Please design the end stop for a folding lifter arm. It sits across the nose of a welded steel base, on two upright side plates, each 10 mm thick and 80 mm apart inside. Each has a level step, 39 mm long and 10 mm deep, to receive it. Take the inner end of the step as zero, outward positive.

Two arm plates, each 20 mm thick and 108 mm apart inside, come down on top, centred on the base. From below, a 12 mm latch hook in the middle must also find its stop here: its toe rises to the level of the step and spans from -6.5 to +2 mm. Above that level the hook's shank fills everything inward of -6.5 mm. That is the hook when shut. It turns on a pin 25 mm inward of zero and 9 mm above the step, and opens by 17.5°, its toe going down and its shank leaning outward.

The arm weighs 14 kg and may be let fall by hand; the hook, not this part, carries the glass. Sixty a year, used outdoors.

Two things land on this part, so its outline follows them. The arm plates reach 148 mm over their outer faces, and I make the plate the same width so that both land fully. It fills the step, 39 mm long and 10 mm thick.

A straight inner edge at zero would catch only 2 mm of the hook's toe. I therefore add a tongue that runs 5 mm further in, giving 7 mm of overlap and leaving 1.5 mm to the shank while the hook is shut. As it opens, the shank leans toward the tongue's upper edge, which lies 20 mm outward of the hook's pin and 1 mm above it. The shank's face is 18.5 mm from the pin, so at 17.5° there remains 20 cos 17.5° - 1 sin 17.5° - 18.5 = 0.3 mm. The tongue can therefore be no longer, and its end must stay free of weld spatter and thick paint. The tongue is 78 mm wide and drops between the side plates with 1 mm to spare at each side, which also locates the piece for welding.

The loads are knocks from a light arm, so structural steel S355 is enough, and it welds to the base without special care. The shape is flat: one laser cut, with the outer corners rounded to 2 mm.

The part in OpenSCAD (millimetres):

```openscad
// Nose plate.

$fn = 96;

HUB_W = 80;
NOSE_TONGUE = 175;
NOSE_FROM = 180;
NOSE_TO = 219;
NOSE_T = 10;
ARM_GAP = 108;
CHEEK_T = 20;  // thickness of each arm plate
ARM_W = ARM_GAP + 2 * CHEEK_T;
CORNER_R = 2;

module outline() {
    // plate across the arms
    translate([0, -ARM_W / 2])
        offset(r = CORNER_R) offset(delta = -CORNER_R)
            square([NOSE_TO - NOSE_FROM, ARM_W]);

    // tongue, run into the plate
    translate([NOSE_TONGUE - NOSE_FROM, -(HUB_W / 2 - 1)])
        square([NOSE_FROM - NOSE_TONGUE + CORNER_R, HUB_W - 2]);
}

linear_extrude(height = NOSE_T) outline();
```
